A surge arrester, 17.5 mm wide and 154 g, hangs on a TH35-7.5 rail by a fixed hook and a sliding latch. You design the latch; 40,000 a year.

Datum: the seat on which the rail's lips rest, and the latch end of the 35.4 mm rail recess. Distances run back from there, away from the hook; depths run down from the seat.
- The rail's lip is 1 mm thick, its edge 0.4 mm inside the recess.
- The plastic guide is a T, 4.4 to 21.3 mm back. Its flange is 14.5 mm wide, 1.2 to 5.1 mm deep; its neck is 10.8 mm wide and runs on to the recess, 1.2 mm deep.
- A 3.6 mm spring, 3.3 mm deep, pushes towards the rail from 19.8 mm back. It is 18.2 mm long at rest and gives about 15 N on the rail.
- The tray floor is 7.5 mm deep.
- With the lower terminal open, its plastic wire guard, 8 mm wide, comes down to 2.7 mm deep, 22.4 to 23.8 mm back.

Pressing the unit on must open the latch; a screwdriver from the wire end, 28 mm back, releases it. A 25 g shock pulls with 38 N.

The latch wraps round its guide as a channel, pressed from 0.8 mm S355 strip and zinc-plated. It is 17.2 mm wide, inside the unit's 17.5 mm.

- **Lips:** turned inwards over the guide's flange, they run in the 1.2 mm gap under the seat with 0.2 mm above and below.
- **Noses:** the two side walls reach 2.6 mm into the recess. Their lower edge slopes at about 45°, so the rail pushes the latch back. Their upper edge wedges the lip at 18° and takes up play. A 38 N shock pushes the latch back with 38 × tan 18° = 12 N, less than the spring's 15 N.
- **Travel:** an upright wall takes the spring and meets the guide after 2.8 mm, when the noses are clear of the recess.
- **Stop tab:** it rests on the guide's far end. Standing up, it would block the latch from sliding on, so it is bent up afterwards.
- **Eye:** an opening 5.2 mm wide behind a 2.2 mm rim takes the screwdriver.

The model, in CadQuery:

```python
"""Rail latch, placed as in the unit: x runs towards the hook, and the recess starts at x = 30.3; z runs up from the latch's underside, and the seat is at z = 6.4."""

from math import radians, tan
import cadquery as cq

WIDTH = 17.5
SEAT_Z = 6.4
RAIL = (30.3, 65.7)
RAIL_SLOT = 1.3
LATCH_T = 0.8
LATCH_R = 0.7
LATCH_Y = 8.6
LATCH_H = 6.2
LATCH_REACH = 2.6
LATCH_X, LATCH_LIPS, LATCH_LIP_Y, LATCH_NOTCH_Z = (6.1, 29.5), [(6.1, 12.3), (21.6, 26.6)], 5.6, 4.6
EYE_X, EYE_Y, EYE_RIM, TAB_X, TAB_Y, TAB_H = 2.6, 4.2, 2.2, 9, 1.6, 3.3
LATCH_WALL_Y, LATCH_GRIP, RELIEF = 6, 1.9, 1
HOOK_Z, LATCH_BEND = SEAT_Z - RAIL_SLOT, LATCH_T + LATCH_R
NOSE_TIP, NOSE_WEDGE = (RAIL[0] + LATCH_REACH, 5.2), 18   # the noses wedge the rail's lip against the seat, about 1.6 short of where the stop tab meets the guide
LATCH_NOSE = [(LATCH_X[1], LATCH_BEND), (NOSE_TIP[0], NOSE_TIP[1] - 0.4), NOSE_TIP, (NOSE_TIP[0] - (LATCH_H - NOSE_TIP[1]) / tan(radians(NOSE_WEDGE)), LATCH_H)]
TAB_FLAT = TAB_H - LATCH_BEND + radians(90) * (LATCH_R + LATCH_T / 2)


def block(x, y, z):
    return cq.Workplane("XY", origin=(x[0], y[0], z[0])).box(x[1] - x[0], y[1] - y[0], z[1] - z[0], centered=False)


def both(size):
    return -size, size


tab_set = True

t, root = LATCH_T, TAB_X + LATCH_R

latch = (
    block(LATCH_X, both(LATCH_Y), (0, LATCH_H)).edges("|X").fillet(LATCH_BEND)
    .cut(block(LATCH_X, both(LATCH_Y - t), (t, LATCH_H - t)).edges("|X").fillet(LATCH_R))
    .cut(block(LATCH_X, both(LATCH_LIP_Y), (LATCH_H / 2, LATCH_H)))
)
for x in [(LATCH_LIPS[0][1], LATCH_LIPS[1][0]), (LATCH_LIPS[1][1], LATCH_X[1])]:
    latch = latch.cut(block(x, both(WIDTH), (LATCH_NOTCH_Z, LATCH_H)))

# noses with their lead-in
nose = (
    cq.Workplane("XZ", origin=(0, LATCH_Y, 0))
    .polyline(LATCH_NOSE + [(LATCH_LIPS[1][1] + RELIEF, LATCH_H), (LATCH_LIPS[1][1] + RELIEF, LATCH_BEND)])
    .close()
    .extrude(t)
)
latch = latch.union(nose).union(nose.mirror("XZ"))

latch = (
    latch
    .union(block((EYE_X, LATCH_X[0]), both(EYE_Y), (0, t)))       # eye for the screwdriver
    .cut(block((EYE_X + EYE_RIM, root + RELIEF / 2), both(TAB_Y + RELIEF), (0, t)))
    .cut(block((LATCH_X[1] - LATCH_BEND - RELIEF / 2, LATCH_X[1]), both(LATCH_WALL_Y + RELIEF), (0, t)))
)

# the spring's wall, turned over to grip the rail between the noses
wall_x, wall_start, grip_x = LATCH_X[1], LATCH_X[1] - t / 2 - 3, RAIL[0] + LATCH_GRIP
wall = (
    cq.Workplane("XZ")
    .moveTo(wall_start, 0)
    .lineTo(wall_x - LATCH_BEND, 0)
    .tangentArcPoint((wall_x, LATCH_BEND), relative=False)
    .lineTo(wall_x, HOOK_Z - LATCH_BEND)
    .tangentArcPoint((wall_x + LATCH_R, HOOK_Z - t), relative=False)
    .lineTo(grip_x, HOOK_Z - t)
    .lineTo(grip_x, HOOK_Z)
    .lineTo(wall_x + LATCH_R, HOOK_Z)
    .tangentArcPoint((wall_x - t, HOOK_Z - LATCH_BEND), relative=False)
    .lineTo(wall_x - t, LATCH_BEND)
    .tangentArcPoint((wall_x - LATCH_BEND, t), relative=False)
    .lineTo(wall_start, t)
    .close()
    .extrude(LATCH_WALL_Y, both=True)
)
latch = latch.union(wall)

# stop tab, bent up after fitting
if tab_set:
    tab = (
        cq.Workplane("XZ")
        .moveTo(root + 1, 0)
        .lineTo(root, 0)
        .tangentArcPoint((TAB_X - t, LATCH_BEND), relative=False)
        .lineTo(TAB_X - t, TAB_H)
        .lineTo(TAB_X, TAB_H)
        .lineTo(TAB_X, LATCH_BEND)
        .tangentArcPoint((root, t), relative=False)
        .lineTo(root + 1, t)
        .close()
        .extrude(TAB_Y, both=True)
    )
else:
    tab = block((root - TAB_FLAT, root + 1), both(TAB_Y), (0, t))

result = latch.union(tab)
```
